- Purpose: connects a dial gauge to the inside of a vacuum test box and holds it up behind the rear wall.
- Datum: the point where the pipe's axis crosses the wall's outer face.
- Wall: 8 mm 304 stainless, upright, with a 16.4 mm hole. The joint is sealed from inside, and the pipe ends flush there.
- Gauge socket: 304 stainless, its axis vertical, 40 mm behind the wall. It has a 16.2 mm recess, 1.5 mm deep, facing down, then a 12 mm bore. The recess's floor is 48 mm above the datum.
- Load: gauge and socket, about 0.23 kg together; 0.101 MPa from outside.
- Air passes only to move the gauge; both joints must be vacuum-tight.
- Rooms at 5 to 60 °C, no baking.
- Quantity: 40 a year.

A pipe has to leave the wall level, turn upright and carry a gauge, with as few joints to leak as possible. One bent piece of 304 tube does it with a weld at each end; a bought elbow would add two more. Bending needs no tool of its own at 40 a year.

The tube is 16 x 2 mm. It slips into the wall's hole and the socket's recess, and its 12 mm bore meets the socket's without a step. The gauge's weight does not decide the size: 0.23 kg at 40 mm is 90 N mm, which gives about 0.3 MPa in this section.

The bend has a 24 mm centreline radius. Its outer side stretches by 8 / 24 = 33%, which annealed 304 bears; at 16 mm it would be 50%. That radius leaves 24 mm straight at each end. At the wall 8 mm of it lies in the hole, and 16 mm stands clear outside. At the top the straight end enters the recess squarely.

The model, in CadQuery:

```python
"""Gauge pipe. The origin is on the pipe's axis at the wall's inner face, 8 mm inside the datum; +Z points out of the wall, +Y up."""

import cadquery as cq

CUBE = 430
WALL = 8
OUT = CUBE / 2
IN = OUT - WALL
GAUGE_Y = 255
PIPE_D = 16
PIPE_WALL = 2
PIPE_R = 24
PIPE_RISE = 48
PIPE_BORE, PIPE_RUN = PIPE_D - 2 * PIPE_WALL, GAUGE_Y - IN

path = (
    cq.Workplane("YZ")
    .moveTo(0, 0)
    .lineTo(0, PIPE_RUN - PIPE_R)
    .tangentArcPoint((PIPE_R, PIPE_RUN), relative=False)
    .lineTo(PIPE_RISE, PIPE_RUN)
)

result = (
    cq.Workplane("XY")
    .circle(PIPE_D / 2)
    .circle(PIPE_BORE / 2)
    .sweep(path)
)
```
